Opening a hand-held remote to change its coin cell must need a tool, and nothing loose may get lost. This part is the rear end of the remote's underside. Datum: middle of the remote, bottom face z = 0; mm.

- Outline to continue: 104 x 22.5 at z 0, widening evenly to 107 x 30 at z 7.3, where the upper case begins.
- The fixed back starts at x −19.4, its edge leaning 1°; its floor is 1.2 thick.
- The upper case has a post at (−47,0), 4.2 across, ending at z 3.2, with a 1.75 bore for a 2.2 screw.
- The cell, 20 across at x −31.5, and its clip reach down to z 1.55. With the part off, the cell must slide out sideways.
- It has to survive drops.
- 60,000 a year.

A moulded ABS tray with 1.2 mm walls continues the case's slopes and leaves 0.35 mm under the cell clip. It includes the side walls, so removing it frees the cell's way out.

One screw is enough if the other end hooks. Two tongues, 4 mm wide and 0.9 mm thick, reach about 2 mm over the back's floor; the door tilts in and then closes.

The screw sits in a recess with its head's seat at z 1.9, under a cup that takes the upper case's post and locates the door. A tight hole, with the thread driven through it once, would not keep the screw: a 1.6 mm waist in a 1 mm web has 0.6 mm of play, but a 5.5 mm shank stands 4.5 mm into the post, so on opening the thread would wind back through the web and the screw could drop out. So the hole is 2.5 mm, which a 2.2 mm thread passes without cutting, and a steel retaining clip (DIN 6799, size 1.5) sits on the screw's 1.5 mm waist above the web. It is 4.25 mm across, too wide for the hole, and the thread can't wind through it.

The web is 0.8 mm thick and ends at z 2.7, so the 0.4 mm clip has 0.1 mm to spare under the post. The screw is ordered with a 5.5 mm shank: a 2.6 mm waist, then 2.9 mm of blunt-ended thread. With its head on the seat, the waist reaches z 4.5, 0.6 mm above the cup's rim; there the clip is pushed on from the tray's open end, and then down into the cup. On opening, the screw first uses up its play of 2.6 − 0.8 − 0.4 = 1.4 mm. Its last 2.8 mm in the post then push the door open, by about 6° on its tongues, and the screw comes away with it. The mould needs no slide, as recess and tongues form along the opening direction.

The part in build123d (millimetres):

```python
"""Cell door. The rear of the back. Its tongues hook over the back's floor, and a captive screw shuts it; with it off, the cell slides out sideways."""

import math
from build123d import *

SMALL_BOSS_R = 2.3


def tan(angle):
    return math.tan(math.radians(angle))


REMOTE_SIZE = (107, 30)
REMOTE_SEAM = 7.3
REMOTE_WALL = 1.2
REMOTE_FOOT = (104, 22.5)
DOOR_SCREW = (-47, 0)
SMALL_CLEAR = 2.5  # the 2.2 mm thread passes freely
DOOR_SEAT, DOOR_WEB, DOOR_RIM_Z = 1.9, 0.8, 3.9  # height of the screw head's seat, the web over it, and the rim of the cup
DOOR_X, DOOR_GAP, DOOR_TONGUES, DOOR_TONGUE = -19.5, 0.2, (-8, 8), (2.2, 4)  # tongue: reach, width


def pins(places, z0, z1, r0, r1):
    """Tapered posts or cores from height z0 to z1."""
    make = Solid.make_cylinder(r0, z1 - z0) if r0 == r1 else Solid.make_cone(r0, r1, z1 - z0)
    return [make.moved(Location((x, y, z0), (0, 0, 35))) for x, y in places]


def remote_hull(inset):
    """The back as a solid body; with an inset, the room in it."""
    with BuildPart() as hull:
        for z in (inset, REMOTE_SEAM):
            length, width = (foot + (top - foot) * z / REMOTE_SEAM for foot, top in zip(REMOTE_FOOT, REMOTE_SIZE))
            with BuildSketch(Plane.XY.offset(z)):
                RectangleRounded(length - 2 * inset, width - 2.2 * inset, 1.5 - inset * 0.8)
        loft(ruled=True)
    return hull.part


def door_tray(screws, hole_d):
    """The back and the cell door as one tray, with a cup at the door's screw that takes the front's post and, under it, the screw's retaining clip."""
    web_top = DOOR_SEAT + DOOR_WEB
    with BuildPart() as tray:
        add(remote_hull(0))
        add(remote_hull(REMOTE_WALL), mode=Mode.SUBTRACT)
        add(pins(screws, REMOTE_WALL, DOOR_RIM_Z, 3.6, 3.4))
        add(pins(screws, web_top, DOOR_RIM_Z, SMALL_BOSS_R - 0.05, SMALL_BOSS_R + 0.1), mode=Mode.SUBTRACT)  # the clip lies on this floor, 0.1 under the post
        add(pins(screws, 0, DOOR_SEAT, 2.45, 2.35) + pins(screws, DOOR_SEAT, web_top, hole_d / 2, hole_d / 2), mode=Mode.SUBTRACT)
    return tray.part


def door_seam(side):
    """The plane in which the back (1) or the door (-1) ends; it leans for draft."""
    return Plane((DOOR_X + side * DOOR_GAP / 2, 0, 0), z_dir=(side, 0, -tan(1)))


reach, wide = DOOR_TONGUE
with BuildPart() as door:
    add(door_tray([DOOR_SCREW], SMALL_CLEAR))
    split(bisect_by=door_seam(-1))
    with Locations(*[(DOOR_X - 2.5, y, REMOTE_WALL) for y in DOOR_TONGUES]):
        Box(reach + 2.5, wide, 0.9, align=(Align.MIN, Align.CENTER, Align.MIN))

result = door.part
```
